In a load port, the door moves straight back before it is lowered. The slide that moves it runs on this part, a level table on the front of the lift's carriage. Depth counts forward from the carriage's face, x from the centre.
- Rails: two, size 12, 145 long, on top at x ±35, centred 83.5 deep.
- Slide: 97 long. Its middle travels from 108.5 deep (door shut) to 58.5. It needs a hard stop there, and another 1 beyond shut.
- Drive plate: against the front end, 197 deep. It holds the motor and screw.
- Cheeks: two, 8 thick, inner faces at x ±53. They brace the part to the carriage.
- Load: 60 N backwards on the door, 456 above the rails' seat. The door's lean under it should stay well below 1 mm.
- It must return to its place on the carriage after service.
- 200 a year.

I mill a flat bar from 6061, 106 x 197 x 12 mm, and anodise it. The 12 mm lets M5 threads enter both ends with 3.5 mm of metal above and below.

As a plain cantilever it would be too soft. The push of 60 N bends it with 27.8 N m, and over 108 mm the door would lean 27,800 x 108 / (69,000 x 15,300) x 462 = 1.3 mm. So each long edge has three M4 threads for a cheek, which turns the flat bar into a deep bracket.

One rail is set against two 4 mm pins, and the slide lines up the other. Two reamed holes on the centre line take 6 mm hardened pins as end stops, 7 and 161 mm from the carriage. Two dowels in the rear end bring the table back to its place on the carriage.

The part in build123d (millimetres):

```python
"""Lift table.

In the part, y = 0 is the carriage's face, depth runs towards -y, and z = 0 is the rails' seat.
LIFT_Y, CARRIAGE_Y, DOOR_RAIL_Y, SLIDE_Y and STOP_PINS_Y count from the shut door's face, 78 behind the carriage's face.
"""

from collections import namedtuple
from build123d import *

TIGHT = 0.02
PITCH = {2.5: 0.45, 3: 0.5, 4: 0.7, 5: 0.8, 6: 1, 8: 1.25, 10: 1.5}
DOWEL_D = 4
DOWEL_HOLE = 12
RAIL_PIN_INSET = 15


def both(v, about=0):
    return about - v, about + v


def grid(us, vs):
    return [(u, v) for u in us for v in vs]


def row(middle, pitch, count):
    return [middle + pitch * (k - (count - 1) / 2) for k in range(count)]


Guide = namedtuple("Guide", "rail_w rail_h pitch screw bore width length height holes_across holes_along")
GUIDE = {15: Guide(15, 15, 60, 4, 5.3, 34, 57, 28, 26, 26), 12: Guide(12, 8, 25, 3, 4.5, 27, 35, 13, 20, 15)}
SMALL_RAIL = 145
LIFT_Y = -38
CARRIAGE_T = 12
CARRIAGE_Y = LIFT_Y - GUIDE[15].height - CARRIAGE_T
DOOR_STROKE = 50
TABLE_X = 53
TABLE_L = 197
TABLE_T = 12
TABLE_SCREWS_X, TABLE_DOWELS_X = (-45, -20, 20, 45), both(32.5)
CHEEK_SIDE_Y = (-33, -75, -117)
DOOR_RAIL_X, DOOR_RAIL_Y = 35, -161.5
SLIDE_L = 97
SLIDE_Y = -186.5
STOP_PIN_D, DOOR_OVERTRAVEL = 6, 1  # the shut place is taught: the slide runs on by what the arm yields under seal and lid
STOP_PINS_Y = both((SLIDE_L + DOOR_STROKE + DOOR_OVERTRAVEL + STOP_PIN_D) / 2, SLIDE_Y + (DOOR_STROKE - DOOR_OVERTRAVEL) / 2)
CUT = Mode.SUBTRACT
FROM_FOOT = (Align.CENTER, Align.CENTER, Align.MIN)
WAY = {"+x": (1, 0, 0), "-x": (-1, 0, 0), "+y": (0, 1, 0), "-y": (0, -1, 0), "+z": (0, 0, 1), "-z": (0, 0, -1)}


def on_x(x, points):
    return [(x, u, v) for u, v in points]


def on_y(y, points):
    return [(u, y, v) for u, v in points]


def on_z(z, points):
    return [(u, v, z) for u, v in points]


def block(x0, x1, y0, y1, z0, z1, mode=Mode.ADD):
    with Locations((x0, y0, z0)):
        Box(x1 - x0, y1 - y0, z1 - z0, align=Align.MIN, mode=mode)


def rod(d, points, way, length, mode=Mode.ADD):
    with Locations(*[Plane(p, z_dir=WAY.get(way, way)) for p in points]):
        Cylinder(d / 2, length, align=FROM_FOOT, mode=mode)


def drill(d, points, way, depth):
    rod(d, points, way, depth, CUT)


def tap(m, points, way, depth):
    """Blind M threads; the core hole goes two pitches deeper."""
    drill(m - PITCH[m], points, way, depth + 2 * PITCH[m])
    drill(m, points, way, depth)


def dowel_holes(points, way, depth=DOWEL_HOLE):
    drill(DOWEL_D - TIGHT, points, way, depth)


def rail_holes(size, length, middle=0):
    pitch = GUIDE[size].pitch
    return row(middle, pitch, int(length // pitch) + 1)


def rail_pins(size, length, x, middle=0):
    """The master rail of a pair is pushed against two pins; the other is lined up by the slide."""
    return grid([x + (GUIDE[size].rail_w + DOWEL_D) / 2], both(length / 2 - RAIL_PIN_INSET, middle))


rail_y, middle = DOOR_RAIL_Y - CARRIAGE_Y, [-TABLE_T / 2]
with BuildPart() as p:
    block(*both(TABLE_X), -TABLE_L, 0, -TABLE_T, 0)
    tap(3, on_z(0, grid(both(DOOR_RAIL_X), rail_holes(12, SMALL_RAIL, rail_y))), "-z", depth=8)
    dowel_holes(on_z(0, rail_pins(12, SMALL_RAIL, DOOR_RAIL_X, rail_y)), "-z", TABLE_T)
    drill(STOP_PIN_D - TIGHT, [(0, y - CARRIAGE_Y, 0) for y in STOP_PINS_Y], "-z", TABLE_T)
    # Carriage, drive plate and cheeks
    tap(5, on_y(0, grid(TABLE_SCREWS_X, middle)), "-y", depth=10)
    dowel_holes(on_y(0, grid(TABLE_DOWELS_X, middle)), "-y")
    tap(5, on_y(-TABLE_L, grid(TABLE_SCREWS_X, middle)), "+y", depth=13)
    for x, way in zip(both(TABLE_X), ("+x", "-x")):
        tap(4, on_x(x, grid(CHEEK_SIDE_Y, middle)), way, depth=10)

result = p.part
```
